- Purpose: one of two uprights that carry the top bar of a headboard at the front of a load bed.
- Datum: the bed's underside (z = 0) and its middle plane (y = 0).
- Foot: outer edge at y = 277, z = 0, welded to the bed's front edge, a flat steel face from z = 0 to 45.
- Top: meets a level bar, 20 mm high and 10 mm deep, whose top is at z = 253.5 and whose outer corner is at y = 209.
- The bar is also welded to a stiff tower whose side is at y = 92.
- Load: someone pushes forward on the bar with 300 N at y = 189.
- Depth available ahead of the bed: 15 mm.
- Rain, mud and knocks from cargo.
- A thousand a year.

The leg runs from foot to corner at 15 degrees from upright. I take S235 flat tube, 20 x 10 mm with a 1.5 mm wall, to match the bar's faces at the joint.

Flat tube is weak fore and aft, so the push needs checking. The bar's free length from the tower to the load is 97 mm; the leg's from the bed's edge is about 205 mm. With equal sections, stiffness falls with the cube of length, so the leg takes about a tenth, 29 N. Over 205 mm that is 5.9 N m, or 27 MPa on 222 mm³.

Two saw cuts make the part, 252 mm along its middle. The foot is cut at 15 degrees to stand level with the bed's underside. The top is cut at 37.5 degrees, half of the 75 degrees by which the hoop turns from leg to bar, so both tubes show the same face at the mitre and close each other.

The model, in FreeCAD:

```python
"""Hoop leg, lying along X about its own middle: foot toward -X, outer side toward -Y. BED_Z (the bed's underside) and HOOP_TOP count from the ground."""

import math
import FreeCAD as App
import Part
from FreeCAD import Vector

BED_Z = 249
HOOP_W, HOOP_D, HOOP_T, HOOP_R = 20, 10, 1.5, 2
HOOP_TOP = 502.5
HOOP_LEAN = 15
HOOP_H = HOOP_TOP - BED_Z
HOOP_MITRE = (90 - HOOP_LEAN) / 2
HOOP_LEG = (HOOP_H - HOOP_W / 2) / math.cos(math.radians(HOOP_LEAN))


def tan(degrees):
    return math.tan(math.radians(degrees))


def rounded_bar(length, w, h, radius):
    bar = Part.makeBox(length, w, h, Vector(-length / 2, -w / 2, -h / 2))
    return bar.makeFillet(radius, [e for e in bar.Edges if abs(e.Length - length) < 1e-6])


def tube(length, w, h, wall, radius):
    outer = rounded_bar(length, w, h, radius)
    inner = rounded_bar(length, w - 2 * wall, h - 2 * wall, radius - wall)
    return outer.cut(inner)


def mitred(w, h, wall, radius, length, start=0, end=0):
    """A length of tube along X; each cut leans by its angle toward +X on the +Y side."""
    corners = [
        Vector(-length / 2 - w * tan(start), -w, -h),
        Vector(length / 2 - w * tan(end), -w, -h),
        Vector(length / 2 + w * tan(end), w, -h),
        Vector(-length / 2 + w * tan(start), w, -h),
    ]
    keep = Part.Face(Part.makePolygon(corners + corners[:1])).extrude(Vector(0, 0, 2 * h))
    return tube(length + 120, w, h, wall, radius).common(keep)


leg = mitred(HOOP_W, HOOP_D, HOOP_T, HOOP_R, HOOP_LEG, HOOP_LEAN, -HOOP_MITRE)

result = leg
Part.show(result)
```
